The end wall of a battery fire box closes a folded trough of 0.6 mm stainless sheet, and is welded into it. The trough is 398.8 mm wide inside, with 1 mm radii in its bottom corners. Its floor lies 227.4 mm below the underside of its side flanges, and those flanges are 0.6 mm thick. The trough runs 12 mm past the wall's outer face. A flat gasket and lid lie on the flanges and must find an unbroken level rim across the end too. The battery inside stops about 4 mm short of the wall and is held by other means, so the wall's work is to keep flame in and water out. Each aircraft has four boxes, which makes 400 walls a year.

A plain flat wall would close the trough but give the gasket only a 0.6 mm edge to seal on. So the sheet is folded once at the top, outwards, into a flange 12 mm wide. It ends level with the trough's own end and its upper face lies flush with the side flanges, which completes the rim once the weld has filled the small groove at each corner.

Folding it inwards would take room from the battery and hide the joint.

I keep to the trough's metal, 0.6 mm stainless 304, so that both edges melt alike in the weld. The wall is 398.6 mm wide and 227.3 deep. That leaves 0.1 mm on each side and at the floor, close enough for thin sheet to be welded without much filler. The bottom corners have the trough's 1 mm radius. The laser cuts the blank, and one bend finishes it.

The part in CadQuery (millimetres):

```python
"""Pack end."""

import cadquery as cq

FIT = 0.1
PACK = (950, 400, 228)
PACK_SHEET = 0.6
PACK_LIP = 12
PACK_BEND = 1
PACK_END = (PACK[1] - 2 * (PACK_SHEET + FIT), PACK[2] - PACK_SHEET - FIT)  # width, and depth under the flange


def make_pack_end():
    """Seam-welded into the trough; its flange closes the rim. Its outer face is at x = 0."""
    width, depth = PACK_END
    return (
        cq.Workplane("XZ")
        .moveTo(0, -depth)
        .lineTo(0, -PACK_BEND)
        .tangentArcPoint((PACK_BEND, 0), relative=False)
        .lineTo(PACK_LIP, 0)
        .lineTo(PACK_LIP, PACK_SHEET)
        .lineTo(PACK_BEND, PACK_SHEET)
        .tangentArcPoint((-PACK_SHEET, -PACK_BEND), relative=False)
        .lineTo(-PACK_SHEET, -depth)
        .close()
        .extrude(width / 2, both=True)
        .edges("|X")
        .edges("<Z")
        .fillet(PACK_BEND)
    )


result = make_pack_end()
```
